The control panel of a laboratory pump needs a printed front skin that staff can feel and press in gloves, and that keeps saline off the switches. We build 1,000 a year.

It sticks to a membrane switch on a flat face. In mm from the middle of the panel's front edge (across, up), the flat runs ±135 and 3 to 99. There are 17 snap domes, 6 mm wide, 0.5 mm high and 1.6 N each:
- twelve at -11.5, 6.5 and 24.5 across, on rows 28.5, 43.5, 58.5 and 73.5
- two at 43.5 and 58.5, on row 28.5
- three main commands at 46.5, on the upper three rows

The display shows 70 x 38 at -72.5, 49. A 42 mm dial turns 1 mm above the membrane at 87, 56, on an 8.4 mm hub. The shop forms film down to 0.25 mm.

A flat film would hide the keys from a gloved finger, so each key is a raised pad. The skin is PET, formed over a plate with the raised keys and then routed to outline. I take 0.254 mm, about the thinnest the shop can form, because a thicker skin adds to the force of the dome. The force at the finger remains to be tested.

Pads rise 0.5 mm over sloping sides 0.7 mm wide, which draw easily and flex. Digit pads are 13 x 12 mm. The three command pads are 19 x 12 mm, centred on their domes, and stay 10 mm clear of the dial's rim.

Command pads that run on toward the dial would give a larger target, but the upper and lower ones would reach 18 and 15 mm past the middle of their domes. A 12 mm fingertip at that end misses the dome or only catches its edge, and the command may not register. A 19 mm pad reaches 9.5 mm past the middle, so a fingertip at its very end still covers the middle of the dome, with 2.5 mm to spare.

The sheet is 240 x 72 mm, with a 70 x 38 mm window and a 12 mm hole for the hub. Under the dial it is flat, so 0.75 mm of air remains. The corner near the dial has a 31 mm radius, nearly concentric with it.

The model, in build123d:

```python
"""Overlay."""

from math import hypot
from build123d import *

OVERLAY_W, OVERLAY_H, OVERLAY_V = 240, 72, 51.5
OVERLAY_T = 0.254  # 10 mil, the thinnest film that can be formed here
OVERLAY_RADII = (12, 3, 31, 2)  # front left, front right, rear right, rear left
WINDOW_AT, WINDOW = (-72.5, 49), (70, 38)
KEY, KEY_R, KEY_RISE, KEY_SLOPE = (13, 12), 1.8, 0.5, 0.7
KEY_SKIN = OVERLAY_T * (hypot(KEY_RISE, KEY_SLOPE) - KEY_SLOPE) / KEY_RISE
KEY_U, KEY_V, KEY_PITCH_U, KEY_PITCH_V, JOG_PITCH = -11.5, 28.5, 18, 15, 15
COMMAND_U, COMMAND_W = 43.5, 19  # this width centres the command pads on their domes
DIAL_AT = (87, 56)
DIAL_HOLE = 12
KEY_ROWS = [KEY_V + k * KEY_PITCH_V for k in range(4)]
DIGIT_KEYS = [(KEY_U + k * KEY_PITCH_U, v) for v in KEY_ROWS for k in range(3)]
JOG_KEYS = [(COMMAND_U + k * JOG_PITCH, KEY_V) for k in range(2)]
Z = Vector(0, 0, 1)


def key_pads(inset=0):
    with BuildSketch() as pads:
        with Locations(*[(COMMAND_U + (COMMAND_W - KEY[0]) / 2, v) for v in KEY_ROWS[1:]]):
            Rectangle(COMMAND_W - 2 * inset, KEY[1] - 2 * inset)
        with Locations(*DIGIT_KEYS, *JOG_KEYS):
            Rectangle(KEY[0] - 2 * inset, KEY[1] - 2 * inset)
        fillet(pads.vertices(), KEY_R - inset)
    return pads.sketch


def embossed(level, inset):
    """The raised keys on a face at that level."""
    feet, crowns = Plane.XY.offset(level) * key_pads(inset), Plane.XY.offset(level + KEY_RISE) * key_pads(inset + KEY_SLOPE)
    return [loft([foot, crowns.faces().sort_by_distance(foot.center())[0]], ruled=True, mode=Mode.PRIVATE) for foot in feet.faces()]


def overlay_outline():
    with BuildSketch() as outline:
        with Locations((0, OVERLAY_V)):
            Rectangle(OVERLAY_W, OVERLAY_H)
        for (i, j), radius in zip(((-1, -1), (1, -1), (1, 1), (-1, 1)), OVERLAY_RADII):
            fillet(outline.vertices().sort_by_distance((i * OVERLAY_W / 2, OVERLAY_V + j * OVERLAY_H / 2))[0], radius)
        with Locations(WINDOW_AT):
            RectangleRounded(*WINDOW, 1, mode=Mode.SUBTRACT)
        with Locations(DIAL_AT):
            Circle(DIAL_HOLE / 2, mode=Mode.SUBTRACT)
    return outline.sketch


with BuildPart() as overlay:
    extrude(overlay_outline(), amount=OVERLAY_T, dir=Z)
    add(embossed(OVERLAY_T, 0))
    add(embossed(0, KEY_SKIN), mode=Mode.SUBTRACT)

result = overlay.part
```
